Inside a drone's battery, two soft pouch cells weighing 84 g together must not rattle against what lies ahead of them or be dented by it, in flight or in a hard landing. The cells' front ends form a face 30 mm wide and 18 high; take its centre as the datum. Parallel to it, 2 mm ahead, lie a plastic socket (x ±7, from 8.7 below to 2.6 above the centre) and two upright ribs, 1.1 thick, at x ±10.5, from 1.8 below to 9.8 above. Leads leave the socket's sides 5.8 mm ahead of the cells, below the ribs, and bend aft to pass the cells beyond x ±15: on one side the two power leads, 2.3 thick, with their middle at 16.3 from the centre and a bend radius of 6.95, on the other two thin ones. The filler is glued to the cells, and the socket to the filler, before the case slides over them. The cells vary a little in length and swell with age. 50,000 packs are built a year, one piece in each.

The gap is 2 mm but the cells vary, so the filler has to be springy. Foam 3 mm thick is squeezed by a third: it always presses on the cells, and can still give way when they grow.

Adhesive on both faces holds it, so a plain rectangle is enough, and it is die-cut from sheet, without a mould.

At 26 × 17 mm it covers most of the end face, which spreads the push of the socket and the narrow ribs over the soft pouches. It reaches x ±13, past both ribs, and stays 2 mm clear of the leads where they run beside the cells. In the power leads' bend there is less room: nothing squeezes the foam there, and its edge, 3 mm ahead of the cells, comes within about 0.3 mm of them. If they touch, soft foam does their insulation no harm. In height it bears on both cells alike. The corners have a 1 mm radius, which spares the cutting die. How much shock it takes up is to be tested.

The part in OpenSCAD (millimetres):

```openscad
// Cell pad, not yet squeezed. The origin is the centre of the cells' front face; z points ahead, away from the cells, and y points up.

$fn = 96;

CELL_PAD = [26, 17, 3];
FOAM_R = 1;

module rounded_rectangle(wide, long, r) {
    offset(r) square([wide - 2 * r, long - 2 * r], center = true);
}

linear_extrude(CELL_PAD[2])
    rounded_rectangle(CELL_PAD[0], CELL_PAD[1], FOAM_R);
```
